- In a robot's spring balancer, a rod pulls this piston down against two nested coil springs. It strokes 275 mm at up to 0.6 m/s, round the clock.
- Barrel: honed bore of 176.6 mm. A PTFE guide strip, 15 wide and 1.5 thick, must run between piston and bore.
- Springs, pressing from below: the outer one is 170 mm outside with 16 mm wire, the inner one 130 mm outside with 12 mm wire. The inner needs centring. Together they push with 2.8 to 8.3 kN.
- Rod: 70 mm across, from below, with an M20 thread in its end.
- For service, two M12 screws press on the piston's top, 62 mm either side of the axis.
- Air and grease must pass from one side to the other with little drag.
- Make 400 a year.

Everything here but the air holes lies round one axis, so the piston is turned from C45 and then drilled.

The plate is 24 mm thick and 175.4 mm across, 0.6 mm clear of the bore all round. A groove 15 mm wide holds the strip, which alone touches the barrel. Below, a boss of 104 mm enters the inner spring's 106 mm bore and centres it. The boss has a 6 mm deep recess for the rod, so the M20 screw only pulls and doesn't locate. 

The strip closes the gap at the rim, so air needs another way. Eight 10 mm holes stand on an 87 mm circle, between the rod and the boss's edge, where no spring covers them. At 0.6 m/s air passes them at about 23 m/s, which costs some 20 N. The top stays solid at 62 mm radius for the service screws.

The part in CadQuery (millimetres):

```python
"""Balancer piston."""

import cadquery as cq

LEAD_IN = 1
CLEAR = {3: 3.4, 4: 4.5, 5: 5.5, 6: 6.6, 8: 9, 10: 11, 12: 13.5, 16: 17.5, 20: 22, 24: 26}
BARREL_D = 200
BARREL_WALL = 12
PULL_ROD_D = 70
PISTON_T = 24
INNER_SPRING = (130, 12, 19, 610)

BARREL_BORE = BARREL_D - 2 * BARREL_WALL + 0.6  # honed
BAND_Z = 4.5
BAND_W = 15
BAND_T = 1.5
SPRING_PILOT = INNER_SPRING[0] - 2 * INNER_SPRING[1] - 2

pilot_r = SPRING_PILOT / 2
piston_r = (BARREL_BORE - 1.2) / 2
band_r = (BARREL_BORE - 2 * BAND_T - 0.2) / 2
rod_r = (PULL_ROD_D + 0.1) / 2
bolt_r = CLEAR[20] / 2
head_r = 34 / 2

# The points (r, z) along the outside, then back down the bore
outside = [
    (pilot_r - LEAD_IN, -10),
    (pilot_r, -10 + LEAD_IN),
    (pilot_r, 0),
    (piston_r - LEAD_IN, 0),
    (piston_r, LEAD_IN),
    (piston_r, BAND_Z),
    (band_r, BAND_Z),
    (band_r, BAND_Z + BAND_W),
    (piston_r, BAND_Z + BAND_W),
    (piston_r, PISTON_T - LEAD_IN),
    (piston_r - LEAD_IN, PISTON_T),
]
inside = [
    (head_r + LEAD_IN, PISTON_T),
    (head_r, PISTON_T - LEAD_IN),
    (head_r, PISTON_T - 10),
    (bolt_r + LEAD_IN, PISTON_T - 10),
    (bolt_r, PISTON_T - 10 - LEAD_IN),
    (bolt_r, -4 + LEAD_IN),
    (bolt_r + LEAD_IN, -4),
    (rod_r, -4),
    (rod_r, -10 + LEAD_IN),
    (rod_r + LEAD_IN, -10),
]

result = (
    cq.Workplane("XZ")
    .polyline(outside + inside)
    .close()
    .revolve(360, (0, 0), (0, 1))
    .copyWorkplane(cq.Workplane("XY", origin=(0, 0, PISTON_T)))
    .polarArray((PULL_ROD_D + SPRING_PILOT) / 4, 0, 360, 8)
    .hole(10)
)
```
